In a servo motor's holding brake, one disc turns with the shaft and is clamped between two steel plates when the power goes. Design that disc.

- It slides on a square hub, 30 mm across flats, with its corners on a 38 mm circle. The hub's edge has a 0.7 mm lead-in.
- With the brake released, the plates stand 5.2 mm apart, and the disc needs 0.2 mm of that in total.
- One plate has a 32 mm bore, the other a 46 mm bore.
- Three posts between the plates, 6.5 mm across, stand on a 71 mm circle.
- Nine springs clamp it with 200 N in all. It must hold 2 N m, even if friction drops to 0.2.

The shaft runs at up to 4000 rpm with the disc loose. The brake is slid over the hub blind, with the disc free between the plates. It holds a standing shaft and doesn't stop a moving one. Yearly need: 6,000.

Torque grows with the lining's radius, so I put the lining as far out as the posts allow. They leave a circle of 64.5 mm, and the disc is 63.5 mm. The lining starts at 52 mm, clear of both plates' bores. Its mean radius is 29 mm, and 200 × 0.2 × 2 × 0.029 = 2.3 N m.

The whole disc is a fibre-filled phenolic friction material, of the bakelite family. It is hot-pressed, faced on both sides to 5 mm, and broached. That saves bonding linings to a carrier.

Inside the lining the disc steps down to a 4 mm web, so only the lining touches the plates. The square hole is 30.1 mm across flats, for a small rock, but has 0.6 mm of play across its corners, so only the flats drive.

A loose disc can drop 0.5 to 1 mm before the posts stop it, depending on which way up they lie. Its 0.4 mm lead-in and the hub's own then guide it on.

CAD program (build123d, mm):

```python
"""Friction disc."""

import math
from build123d import *

DISC_D, LINING_BORE, DISC_T, DISC_WEB, DISC_LEAD_IN = 63.5, 52, 5, 4, 0.4  # the posts keep the loose disc within reach of the hub's lead-in
HUB_AF = 30
HUB_CORNER_D = 38
HUB_CORNER_R = 2
HUB_PLAY = 0.1
HUB_CORNER_PLAY = 0.6


def rounded_outline(points, plane=Plane.XY):
    """A face through corners (x, y) or (x, y, radius)."""
    with BuildSketch() as sketch:
        Polygon(*[p[:2] for p in points], align=None)
        for radius in sorted({p[2] for p in points if len(p) > 2}):
            wanted = [p[:2] for p in points if p[2:] == (radius,)]
            fillet([v for v in sketch.vertices() if any(math.dist((v.X, v.Y), p) < 1e-4 for p in wanted)], radius)
    face = sketch.face()
    return plane * (face if face.normal_at().Z > 0 else -face)


def turned(points, mode=Mode.ADD):
    """Revolves corners (radius, z) or (radius, z, fillet) about z, in the part that is being built."""
    revolve(rounded_outline(points, Plane.XZ), Axis.Z, mode=mode)


def hub_square(flats=0.0, corners=0.0):
    """Wider by so much across its flats and across its corners."""
    with BuildSketch() as square:
        Rectangle(HUB_AF + flats, HUB_AF + flats, rotation=45)
        Circle((HUB_CORNER_D + corners) / 2, mode=Mode.INTERSECT)
        fillet(square.vertices(), HUB_CORNER_R)
    return square.sketch


stock = 0.0
hole_stock = 0.0

step, lining, rim = (DISC_T - DISC_WEB) / 2, LINING_BORE / 2, DISC_D / 2
with BuildPart() as disc:
    turned([(0, step), (lining - step, step), (lining + stock, -stock), (rim, -stock), (rim - 0.1, DISC_T + stock), (lining + stock, DISC_T + stock),
            (lining - step, DISC_T - step), (0, DISC_T - step)])
    extrude(hub_square(HUB_PLAY - 2 * hole_stock, HUB_CORNER_PLAY - 2 * hole_stock), amount=DISC_T, mode=Mode.SUBTRACT)
    chamfer(disc.edges(Select.NEW).filter_by(Plane.XY), DISC_LEAD_IN + hole_stock)

result = disc.part
```
